A motor shaft and a wheel axle in our rover can sit up to 0.3 mm out of line. This part floats between them and passes the torque: 2.5 N m at most, both ways, at 117 rpm, with no lubrication.

Take the part's middle as zero, with z along the axis towards the wheel.
- Motor side: a steel bar 12.7 mm wide and 17 mm long lies across the shaft, its end face at z = -1.45.
- Wheel side: a steel tenon 12.7 mm wide and 3.5 mm high, on a 21 mm collar, lies at right angles to the bar. Its end face is at z = +1.45, and the collar behind it begins at z = +4.95.
- The 8 mm motor shaft runs right through, to z = +7.2.

The space around is 28 mm in diameter; screw heads begin at z = -5.8. We use 160 a year.

Two crossed slots let the part slide one way on the bar and the other way on the tenon, which takes up any offset. Acetal slides on dry steel, so it is the part that wears, and it is cheap to replace.

It is a disc 26 mm across and 9.5 mm thick. Each slot is 12.76 mm wide, 0.06 mm over its partner, and 3.5 mm deep with 0.5 mm chamfers. The web between them is 2.5 mm, which leaves 0.2 mm of float at each end face. The 8.8 mm bore clears the shaft by 0.4 mm, more than the 0.3 mm offset.

About 2.8 mm of slot depth bears over 17 mm of length, hardest at the ends. At 2.5 N m that gives about 19 MPa, a third or less of the material's strength.

It is milled from plate: rim, bore and one slot first, then, turned over, the other slot.

The part in FreeCAD (millimetres):

```python
"""Coupling disc. Floats between dog and axle, and takes up 0.3 of offset between them. Origin: its middle."""

import FreeCAD as App
import Part
from FreeCAD import Vector

DOG_W = 12.7
DISC_D = 26
DISC_SLOT = 3.5
DISC_WEB = 2.5
DISC_PLAY = 0.06
SHAFT_ROOM = 8.8  # disc and axle pass clear round the shaft's tip
LEAD = 0.5  # lead-in chamfer
DISC_T = DISC_WEB + 2 * DISC_SLOT

flank, face = (DOG_W + DISC_PLAY) / 2, DISC_T / 2
half = [(flank, DISC_WEB / 2), (flank, face - LEAD), (flank + LEAD, face)]
profile = half + [(-u, v) for u, v in reversed(half)]
profile.append(profile[0])
reach = DISC_D / 2 + 1

disc = Part.makeCylinder(DISC_D / 2, DISC_T, Vector(0, 0, -face))
disc = disc.cut(Part.makeCylinder(SHAFT_ROOM / 2, DISC_T, Vector(0, 0, -face)))
for points, along in (
    ([Vector(-reach, u, v) for u, v in profile], Vector(2 * reach, 0, 0)),
    ([Vector(u, -reach, -v) for u, v in profile], Vector(0, 2 * reach, 0)),
):
    slot = Part.Face(Part.makePolygon(points)).extrude(along)
    disc = disc.cut(slot)

result = disc.removeSplitter()
Part.show(result)
```
